- Visible front of a care robot's body, wiped daily, 5 to 35 °C; 1,000 a year.
- Datum: floor and the body's centre; sizes in mm.
- Meets the rear shell at the centre plane: 478 wide at 255 high, 372 at 640. Covers heights 78 to about 842.
- Frame tabs: screws at x ±115, 178 high, 190 forward; ±165, 396, 158; ±47, 726, 124.
- Door: 405 to 591 high, 296 wide above, 254 below. Its hinge plate screws on at x ±18, 351 and 393 high, 196 forward.
- Laser scanner sweeps at 131. Two drop sensors, at x ±177, 155 high and 126 forward, look 24° down and 15° outward through the same opening.
- Stop switch, 22 thread, at 630; a passing sleeve mustn't press it.
- Two 19 mm ultrasonic sensors at x ±17, 327 high.
- Infrared beacon receiver, 90 wide, stands behind the wall and looks out through holes at 163.
- Depth cameras look 43° up from (167 forward, 766 high) and 39° down from (181, 690). Their bracket screws on at x 35, 686 and 706 high, 139 forward.
- Arm hubs, 26 across, leave at x ±146, 793 high, on axes that rise 16° outward.

With bosses at many depths and a dozen openings, this shell suits injection moulding at 1,000 a year. A thermoformed skin would need the bosses glued on. ABS takes knocks and paint; the wall is 3.2 mm with 1.5° of draft, and the mould opens forward.

The cameras need faces at 43° and 39°, which the chest doesn't have. A ridge up the chest provides both, with rebates for 1 mm windows, and runs out into the skin.

The stop switch sits in a dish 15 mm deep, so its button barely stands proud. The dish widens from 40 to 59 mm to let fingers in.

A slit 28 mm high and 440 wide frees the view of the scanner and of both drop sensors. The door's opening leaves 0.8 to 1.5 mm round the door's outline.

At the rear edge a tongue 3 mm long and 1.45 thick enters the other shell. Five ribs on each flank, 1 mm thick at the seam, stiffen that edge. Their 0.25° of draft thickens them to 1.8 mm at most where they run out into the wall, 70 to 90 mm forward; 60% of the wall, 1.9 mm, is the limit against sink marks. Ribs of 1.2 mm with 0.6° would end at about 3 mm, nearly as thick as the wall, and could show on the flanks. With so little draft, the mould's grooves for the ribs must be polished along the draw. The screw bosses stand on the inside, so no screw shows in front.

The part in CadQuery (millimetres):

```python
"""Front shell."""

import math
import cadquery as cq

WALL = 3.2
DRAFT = 1.5
CORNER = WALL / 2
LAP, LAP_PLAY = 3, 0.3  # the tongue at each seam
RIB = 1  # at the seam
RIB_DEPTH = 7
RIB_DRAFT = 0.25  # keeps the ribs under 60% of the wall where they run out, against sink marks
SEAM = 1.2  # round the door
BLEND, RIM_BLEND = 2, 3  # on the edges of the ridge; on the rims of dish and oval
PILOTS = {2.9: 2.3, 3.5: 2.8, 4.2: 3.3}  # for thread-forming screws
TRUNK = [(55, 234, 210), (110, 239, 214), (170, 240, 215), (255, 239, 216), (340, 235, 213), (425, 227, 205), (485, 219, 197),
         (560, 205, 186), (640, 186, 170), (730, 163, 147), (820, 139, 122), (890, 120, 102)]  # height, half width, half depth
FULL_LOW, FULL_HIGH, FULL_FROM = 3.2, 2.2, 540  # how square the plan is at the foot and at the neck
HEM_Z = 78
RIM_Z, RIM_SLOPE = 842, 11  # the neckline dips toward the front
SLIT_Z, SLIT_H, SLIT_W = 131, 28, 440
BEACON_Z, BEACON_HOLES = 163, [(-37, 4), (-21, 7), (0, 11), (21, 7), (37, 4)]
SONAR_Z, SONAR_X, SONAR_FLOOR, SONAR_OVAL, SONAR_D = 327, 17, 210, (66, 34), 19
STOP_Z, STOP_FLOOR, STOP_DISH, STOP_HOLE = 630, 157, (40, 59), 22.3
TIE_TOP, TIE_NOSE, TIE_ROOT, TIE_R = (121, 816), (207, 723), (163, 668), 10  # forward, height
TIE_FLANK = [(15.5, 62), (19.5, 19), (42, -0.3)]  # half width, height over the chest
TIE_TOE = 50  # inside, faces of less area, where the flanks run out, take no fillet
CHEST_WINDOWS = {"upper": (TIE_TOP, 59, 62), "lower": (TIE_ROOT, 42, 46)}  # the face's far end, distance from the nose, length
CHEST_WINDOW_W, PANE = 15, 1
CHEST_BOSSES, CHEST_SEAT = [(35, 686), (35, 706)], 139
LOW_TAB_Y, LOW_TAB_Z, LOW_TABS = 190, 178, {"front": 115, "rear": 95}
HIGH_TAB_Y, HIGH_TAB_Z, HIGH_TABS = 124, 726, {"front": 47, "rear": 64}
WAIST_TAB_Y, WAIST_TAB_Z, WAIST_TAB_X = 158, 396, 165
SEAM_RIBS = {"front": (220, 300, 460, 560, 660), "rear": (235, 315, 475, 575, 675)}
DOOR_TOP = 591
DOOR_BOTTOM = 405
DOOR_HALF = (148, 127)
DOOR_R = (15, 60)
HINGE_Z = 372
HINGE_SEAT, HINGE_SCREWS = 196, [(x, HINGE_Z + z) for z in (-21, 21) for x in (-18, 18)]  # these only set the hinge to the shell
SHOULDER_X, SHOULDER_Z, SHOULDER_LEAN, SHOULDER_HOLE = 146, 793, 16, 30


def sin(degrees):
    return math.sin(math.radians(degrees))


def cos(degrees):
    return math.cos(math.radians(degrees))


def tan(degrees):
    return math.tan(math.radians(degrees))


def pair(x, y):
    return [(-x, y), (x, y)]


def rods(d, start, end, at, draft=0.0):
    """Round bodies square to a plane, d across at start, which grow by their draft toward end."""
    length, forward = end - start, cq.Vector(0, -1, 0)
    bodies = []
    for x, z in at:
        foot = cq.Vector(x, -start, z)
        if draft:
            bodies.append(cq.Solid.makeCone(d / 2, d / 2 + length * tan(draft), length, foot, forward))
        else:
            bodies.append(cq.Solid.makeCylinder(d / 2, length, foot, forward))
    return cq.Compound.makeCompound(bodies)


def outline(corners):
    """A flat wire through corners (x, y) or (x, y, radius)."""
    wire = cq.Wire.makePolygon([cq.Vector(c[0], c[1], 0) for c in corners], close=True)
    for corner in corners:
        if len(corner) > 2 and corner[2] > 0:
            spot = cq.Vector(corner[0], corner[1], 0)
            vertex = min(wire.Vertices(), key=lambda v: (v.Center() - spot).Length)
            wire = wire.fillet2D(corner[2], [vertex])
    return wire


def panel(w, h, r, centre=(0, 0)):
    x, y = centre
    if 2 * r >= h:
        return cq.Workplane(origin=(x, y, 0)).slot2D(w, h).val()
    return outline([(x + i * w / 2, y + j * h / 2, r) for i, j in ((-1, -1), (1, -1), (1, 1), (-1, 1))])


def tapered(shape, stations):
    """A ruled body through shape(grown) at each station (height over the plane, grown)."""
    wires = [shape(grown).moved(cq.Location(cq.Plane.named("XZ", (0, -h, 0)))) for h, grown in stations]
    return cq.Solid.makeLoft(wires, True)


def pocket(shape, floor, inset, draft, depth):
    """A drafted recess from its floor outward; with an inset, the body that its wall takes up."""
    return tapered(lambda g: shape(g + inset), [(floor - inset, -inset * tan(draft)), (floor + depth, depth * tan(draft))])


def bosses(part, screw, top, foot, at, within, depth):
    """Drafted bosses from their top down into the wall, each with the pilot hole of a thread-forming screw."""
    part = part.union(within.intersect(rods(2 * screw + 0.4, top, foot, at, draft=0.7)))
    return part.cut(rods(PILOTS[screw], top, top + depth, at, draft=-0.6))


def blend(body, first, second, radius):
    """Rounds the edges where two sets of faces meet."""
    others = [e for f in second for e in f.Edges()]
    edges = [e for f in first for e in f.Edges() if any(e.isSame(other) for other in others)]
    return body.newObject(edges).fillet(radius)


def round_floor(body, radius):
    """A recess or a tub with the edges of its floor rounded."""
    return cq.Workplane(obj=body).faces(">Y").edges().fillet(radius)


def arch(half, high, full, origin, draft=0.0):
    """Half a superellipse over the plane's x, closed along its foot; full is 2 for an ellipse and more for a squarer curve.
    Its feet lean in by the draft."""
    lean, turns, count = tan(draft) * abs(high), [k * 180 / 400 for k in range(401)], 16
    rise = [sin(t) ** (2 / full) if 0 < t < 180 else 0 for t in turns]
    fine = [cq.Vector((half - lean * r) * math.copysign(abs(cos(t)) ** (2 / full), cos(t)), high * r, 0) for t, r in zip(turns, rise)]
    run = [0]
    for a, b in zip(fine, fine[1:]):
        run.append(run[-1] + (b - a).Length)
    points = [fine[0]]
    for k in range(1, count):
        s = run[-1] * k / count
        i = sum(r <= s for r in run) - 1
        points.append(fine[i] + (fine[i + 1] - fine[i]) * ((s - run[i]) / (run[i + 1] - run[i])))
    points.append(fine[-1])
    ways = [cq.Vector(-lean, way * high, 0).normalized() * (run[-1] / count) for way in (1, -1)]
    return (
        cq.Workplane(origin=origin)
        .spline(points, tangents=ways, parameters=list(range(count + 1)), scale=False)
        .close()
        .val()
    )


def trunk_line():
    line = cq.Edge.makeSpline([cq.Vector(*row) for row in TRUNK])
    return [line.positionAt(k / 400).toTuple() for k in range(401)]


TRUNK_LINE = trunk_line()


def trunk_at(z, inset=0.0):
    """Half width, half depth and fullness of the body at a height, that far under its skin."""
    k = min(max(sum(row[0] < z for row in TRUNK_LINE), 1), len(TRUNK_LINE) - 1)
    (z0, *low), (z1, *high) = TRUNK_LINE[k - 1], TRUNK_LINE[k]
    half, deep = [u + (v - u) * (z - z0) / (z1 - z0) - inset * math.hypot(1, (v - u) / (z1 - z0)) for u, v in zip(low, high)]
    return half, deep, FULL_LOW + (FULL_HIGH - FULL_LOW) * (max(z - FULL_FROM, 0) / (TRUNK[-1][0] - FULL_FROM)) ** 2


def heights(count=24):
    return [TRUNK[0][0] + (TRUNK[-1][0] - TRUNK[0][0]) * k / count for k in range(count + 1)]


def trunk(inset=0.0, past=0.0):
    """The front half of the body, that far under its skin; it reaches past the seam."""
    sections = []
    for z in heights():
        half, deep, full = trunk_at(z, inset)
        sections.append(arch(half, -deep - past, full, (0, past, z), DRAFT))
    return cq.Workplane(obj=cq.Solid.makeLoft(sections))


def trunk_seam(inset, start, end):
    """The body's outline at the seam, drawn out from start to end (forward)."""
    right = [(trunk_at(z, inset)[0], z) for z in heights()]
    left = [(-x, z) for x, z in reversed(right)]
    return (
        cq.Workplane("XZ", origin=(0, -start, 0))
        .spline(right)
        .lineTo(*left[0])
        .spline(left)
        .close()
        .extrude(end - start)
    )


def above_neckline():
    """All that lies over the neckline of the front shell."""
    block = cq.Workplane(origin=(0, 0, 100)).box(700, 700, 200)
    return block.rotate((0, 0, 0), (1, 0, 0), RIM_SLOPE).translate((0, 0, RIM_Z))


def below_hem():
    block = cq.Workplane(origin=(0, 0, -100)).box(700, 700, 200)
    return block.rotate((0, 0, 0), (1, 0, 0), -1).translate((0, 0, HEM_Z))


def shoulder_holes():
    hole = cq.Workplane(origin=(0, 0, -12)).circle(SHOULDER_HOLE / 2).extrude(18)
    hole = hole.rotate((0, 0, 0), (0, 1, 0), 90 - SHOULDER_LEAN).translate((SHOULDER_X, 0, SHOULDER_Z))
    return hole.union(hole.mirror("YZ"))


def door_outline(grown):
    (top, bottom), (small, large) = DOOR_HALF, DOOR_R
    high, low = (DOOR_TOP + grown, max(small + grown, 2)), (DOOR_BOTTOM - grown, large + grown)
    return outline([(-bottom - grown, *low), (bottom + grown, *low), (top + grown, *high), (-top - grown, *high)])


def chest_plane(name):
    """The face of the chest ridge round one of its windows: z outward, y along the face."""
    end, distance, _ = CHEST_WINDOWS[name]
    nose = cq.Vector(0, -TIE_NOSE[0], TIE_NOSE[1])
    way = cq.Vector(0, TIE_NOSE[0] - end[0], end[1] - TIE_NOSE[1]).normalized()
    normal = cq.Vector(1, 0, 0).cross(way) * math.copysign(1, way.z)
    return cq.Plane(nose + way * distance, cq.Vector(1, 0, 0), normal)


def tie(inset):
    """The chest ridge: hollow flanks that run out into the chest, cut to a face that looks up and one that looks down."""
    sections = []
    for z in range(TIE_ROOT[1] - 20, TIE_TOP[1] + 30, 38):
        half, deep, full = trunk_at(z)
        (crest_x, crest_y), (knee_x, knee_y), (toe_x, toe_y) = [
            (x - inset * lean, -deep * (1 - (x / half) ** full) ** (1 / full) - h + inset * (1.1 - lean))
            for (x, h), lean in zip(TIE_FLANK, (1, 0.95, 0.1))
        ]
        hollow = cq.Edge.makeTangentArc(
            cq.Vector(knee_x, knee_y, 0), cq.Vector(knee_x - crest_x, knee_y - crest_y, 0), cq.Vector(toe_x, toe_y, 0)
        )
        mid_x, mid_y, _ = hollow.positionAt(0.5).toTuple()
        sections.append(
            cq.Workplane(origin=(0, 0, z))
            .moveTo(crest_x, crest_y)
            .lineTo(knee_x, knee_y)
            .threePointArc((mid_x, mid_y), (toe_x, toe_y))
            .lineTo(toe_x, toe_y + 25)
            .lineTo(-toe_x, toe_y + 25)
            .lineTo(-toe_x, toe_y)
            .threePointArc((-mid_x, mid_y), (-knee_x, knee_y))
            .lineTo(-crest_x, crest_y)
            .close()
            .val()
        )
    nose = cq.Vector(-TIE_NOSE[0], TIE_NOSE[1], 0)
    up, down = [(cq.Vector(-end[0], end[1], 0) - nose).normalized() for end in (TIE_TOP, TIE_ROOT)]
    nose = nose + (up + down) * (inset / up.cross(down).Length)
    wedge = (
        cq.Workplane("YZ", origin=(-80, 0, 0))
        .polyline([(p.x, p.y) for p in (nose, nose + down * 130, nose + up * 190)])
        .close()
        .extrude(160)
        .edges(cq.selectors.NearestToPointSelector((0, nose.x, nose.y)))
        .fillet(TIE_R - inset)
    )
    return cq.Workplane(obj=cq.Solid.makeLoft(sections)).intersect(wedge)


def front_form(inset, past=0.0):
    """The front of the body with its ridge, dish and oval, that far under its skin."""
    body = trunk(inset, past).union(tie(inset))
    depth = trunk_at(STOP_Z)[1] - STOP_FLOOR
    slope = math.degrees(math.atan((STOP_DISH[1] - STOP_DISH[0]) / 2 / depth))
    dish = rods(STOP_DISH[0] + 1.1 * inset, STOP_FLOOR - inset, STOP_FLOOR + depth + 12, [(0, STOP_Z)], draft=slope)
    w, h = (v - 3 for v in SONAR_OVAL)
    recess = pocket(lambda g: panel(w + 2 * g, h + 2 * g, h, (0, SONAR_Z)), SONAR_FLOOR, inset, draft=25, depth=10)
    for hollow in (dish, recess):
        body = body.cut(round_floor(hollow, RIM_BLEND if inset else CORNER))
    if inset in (0, WALL):
        ridge = [f for f in body.faces().vals() if f.BoundingBox().zmin > STOP_Z and f.Area() > TIE_TOE * bool(inset)]
        flanks = [f for f in ridge if f.geomType() == "BSPLINE"]
        fronts = [f for f in ridge if f.geomType() in ("PLANE", "CYLINDER")]
        body = blend(body, flanks, fronts, CORNER if inset else BLEND)
        faces = body.faces().vals()
        skin = max(faces, key=lambda f: f.Area())
        hollows = [f for f in faces if HEM_Z < f.BoundingBox().zmin < STOP_Z]
        body = blend(body, [skin], hollows, CORNER if inset else RIM_BLEND)
    return body


def rib(z, inner, outer, start, end):
    """A level rib on each flank, from start to end (forward); it thickens forward by its draft."""
    def section(side):
        return lambda g: outline([(side * x, z + up * (RIB / 2 + g)) for x, up in ((inner - g, -1), (outer + g, -1), (outer + g, 1), (inner - g, 1))])
    return cq.Compound.makeCompound([tapered(section(side), [(h, h * tan(RIB_DRAFT)) for h in (start, end)]) for side in (1, -1)])


def seam_ribs(part, name, start, within):
    """Ribs that stiffen a shell's flanks at the seam and run out into the wall."""
    for z in SEAM_RIBS[name]:
        half, deep, _ = trunk_at(z, WALL)
        part = part.union(within.intersect(rib(z, half - RIB_DEPTH, half + WALL, start, 0.6 * deep)))
    return part


WAIST_SCREWS = pair(WAIST_TAB_X, WAIST_TAB_Z)

part = front_form(0)
part = part.union(trunk_seam((WALL + LAP_PLAY) / 2, 1, -LAP))
part = part.cut(front_form(WALL, LAP + 1))
inside = front_form(WALL / 2)
part = bosses(part, 4.2, LOW_TAB_Y, 220, pair(LOW_TABS["front"], LOW_TAB_Z), inside, depth=14)
part = bosses(part, 4.2, WAIST_TAB_Y, 195, WAIST_SCREWS, inside, depth=15)
part = bosses(part, 4.2, HIGH_TAB_Y, 160, pair(HIGH_TABS["front"], HIGH_TAB_Z), inside, depth=18)
part = seam_ribs(part, "front", 1, inside)
part = bosses(part, 3.5, HINGE_SEAT, 220, HINGE_SCREWS[:2], inside, depth=13)
part = bosses(part, 3.5, HINGE_SEAT, 220, HINGE_SCREWS[2:], inside, depth=9.5)
part = bosses(part, 2.9, CHEST_SEAT, 175, CHEST_BOSSES, inside, depth=11)
part = part.cut(above_neckline()).cut(below_hem()).cut(shoulder_holes())
part = part.cut(tapered(door_outline, [(150, SEAM - 0.4), (215, SEAM + 0.4)]))
part = part.cut(tapered(lambda g: panel(SLIT_W + 2 * g, SLIT_H + 2 * g, 4, (0, SLIT_Z)), [(100, -1), (220, 0.3)]))
for x, d in BEACON_HOLES:
    part = part.cut(rods(d, 205, 220, [(x, BEACON_Z)]))
part = part.cut(rods(SONAR_D, SONAR_FLOOR - 5, SONAR_FLOOR + 1, pair(SONAR_X, SONAR_Z)))
part = part.cut(rods(STOP_HOLE, STOP_FLOOR - 5, STOP_FLOOR + 1, [(0, STOP_Z)]))
for name, (_, _, length) in CHEST_WINDOWS.items():
    face = chest_plane(name)
    place = cq.Location(face)
    rebate = panel(CHEST_WINDOW_W + 0.4, length + 0.4, 1).moved(place * cq.Location(cq.Vector(0, 0, -PANE)))
    sight = panel(CHEST_WINDOW_W - 5, length - 16, 1).moved(place * cq.Location(cq.Vector(0, 0, -WALL - 1)))
    sight = sight.translate(cq.Vector(0, 0, face.zDir.z * (WALL + 1) / 2))
    part = part.cut(cq.Solid.extrudeLinear(rebate, [], cq.Vector(0, -4, 0)))
    part = part.cut(cq.Solid.extrudeLinear(sight, [], cq.Vector(0, -9, 0)))
    part = part.cut(cq.Solid.extrudeLinear(rebate, [], face.zDir * 2))

result = part
```
